- Carries one end of a rice roller's steel shaft in a removable unit that is washed every day. No grease is allowed.
- Datum: inner face of a steel side plate 2.66 mm thick, with a reamed 14 mm hole on the shaft's axis.
- Shaft journal: 11.9 mm diameter, up to 60 rpm.
- The roller's end face is 14 mm inside the datum. On one side of the unit, a gear on the shaft turns 3.0 mm outside it.
- A moving link passes 11 mm from the axis, inside the plate.
- The unit moves to and fro beside a fixed plastic cheek, which comes as near as 8.5 mm to the axis, also inside the plate.
- Load: up to 400 N radially; 150 N of it if one roller takes the whole thrust of the rice, the rest from the gear.
- 4,000 a year.

Running without grease in wet starch suits acetal on stainless steel. The bush is turned from bar and its bore reamed.

- **Length:** 16.2 mm, far more than the plate's 2.66 mm, because the room between plate and roller is free. Spread evenly, pressure is 400 / (12 × 16.2) = 2.1 MPa, and at 37 mm/s the product is 0.08 MPa m/s. But only the part in the plate is backed, so the load crowds there: if that part took it all, it would be 400 / (12 × 2.66) = 12.5 MPa and 0.47 MPa m/s, well over the 0.1 or so that dry acetal bears for long. Wear is to be tested, in the real plate and at the full 400 N, before a series is made.
- **Bore:** 12.03 mm, 0.13 mm over the journal, so that warm or wet acetal doesn't seize. In the plate, pressing closes it by about 0.06 mm, which leaves 0.07 mm; warmth and water take some 0.02 mm more, so the shaft still turns freely.
- **Seat:** 14.06 mm, pressed into the 14 mm hole.
- **Body:** 15.875 mm. Its shoulder bears on the plate's inner face, so end thrust from the roller can't push the bush out. It clears the link by 3 mm, but the cheek by only 0.56 mm, so it can't be made thicker.
- **Ends:** 0.6 mm from the roller and 0.2 mm from the gear. The outer end stands 0.14 mm proud of the plate, so the gear would rub on plastic, not on steel.

CAD program (CadQuery, mm):

```python
"""Roller bush. z runs along the shaft and out of the unit; the plate's inner face, the brief's datum, is at z = 113."""

import cadquery as cq

PLATE = 2.66
ROLLER_HALF = 99
JOURNAL_D = 12
ROLLER_FLOAT = 0.6
ROLLER_BUSH_DS = (14, 15.875)
CASSETTE_X = 113

CASSETTE_OUT = CASSETTE_X + PLATE
BUSH_XS = (ROLLER_HALF + ROLLER_FLOAT, CASSETTE_OUT + 0.14)

result = (
    cq.Workplane("XY", origin=(0, 0, BUSH_XS[0]))
    .circle(ROLLER_BUSH_DS[1] / 2)
    .extrude(CASSETTE_X - BUSH_XS[0])
    .faces(">Z")
    .workplane()
    .circle(ROLLER_BUSH_DS[0] / 2 + 0.03)
    .extrude(BUSH_XS[1] - CASSETTE_X)
    .faces("<Z")
    .edges()
    .chamfer(0.2)
    .faces(">Z")
    .edges()
    .chamfer(0.3)
    .faces(">Z")
    .workplane()
    .hole(JOURNAL_D + 2 * 0.015)
    .faces("<Z")
    .edges(cq.selectors.RadiusNthSelector(0))
    .chamfer(0.4)
)
```
